Four joints in a pallet truck's lift linkage share one pin. In each, a middle lever turns between two outer cheeks.

- Middle: a PTFE-lined bush, 16 mm bore and 19 mm long, which runs without grease.
- Outer cheeks: about 9 mm thick, with 16 mm holes. The stack is 38.1 mm wide at two joints and 38.9 at the other two.
- The worst joint carries 22 kN in normal lifting, and 49 kN when an off-centre load meets the relief valve.
- Motion: less than a quarter turn each way per lift, many lifts an hour.
- It goes in from one side only, and must come out again with hand tools.
- Dust and occasional damp from the floor.
- The yearly need is 800.

Bending decides the material. The bush loads the middle and the cheeks hold the ends, so 49 kN gives about 240 N m and 600 MPa in a 16 mm pin. Mild steel would bend. I use 42CrMo4, hardened. The lined bush also wants a hard, smooth partner that does not rust, so the shank is ground and chromed to 15.95 mm.

The pin is turned from bar in one piece with a head 22 mm across and 3 mm thick, which stops it on one side. On the other, a 12 mm groove takes a standard snap-on clip. Head and groove are 39.2 mm apart, so one length suits both stacks, with 0.3 mm of play on the wider. The groove lies outside the cheeks, where the pin carries no bending. Beyond it 2 mm of full diameter back the clip, and a 1 mm chamfer leads the pin through the bush.

The part in build123d (millimetres):

```python
"""Link pin."""

from build123d import *

PLAY = 0.05
PIN_D = 16
PIN_GRIP = 39.2


def outline(plane, corners):
    """A sketch of a polygon; a corner's third number is its radius."""
    with BuildSketch(plane) as sketch:
        Polygon(*(c[:2] for c in corners), align=None)
        for x, y, r in (c for c in corners if len(c) == 3):
            fillet(sketch.vertices().sort_by_distance((x, y, 0))[0], r)
    return sketch.sketch


def turn(*profile, mode=Mode.ADD):
    """Revolves a profile of (r, z) about z."""
    revolve(outline(Plane.XZ, profile), Axis.Z, mode=mode)


grip = PIN_GRIP

r, end = (PIN_D - PLAY) / 2, -grip - 4.5
with BuildPart() as part:
    turn((0, end), (r - 1, end), (r, end + 1), (r, -grip - 1.5), (6, -grip - 1.5), (6, -grip), (r, -grip), (r, 0), (11, 0), (11, 2.5), (10.5, 3), (0, 3))

result = part.part
```
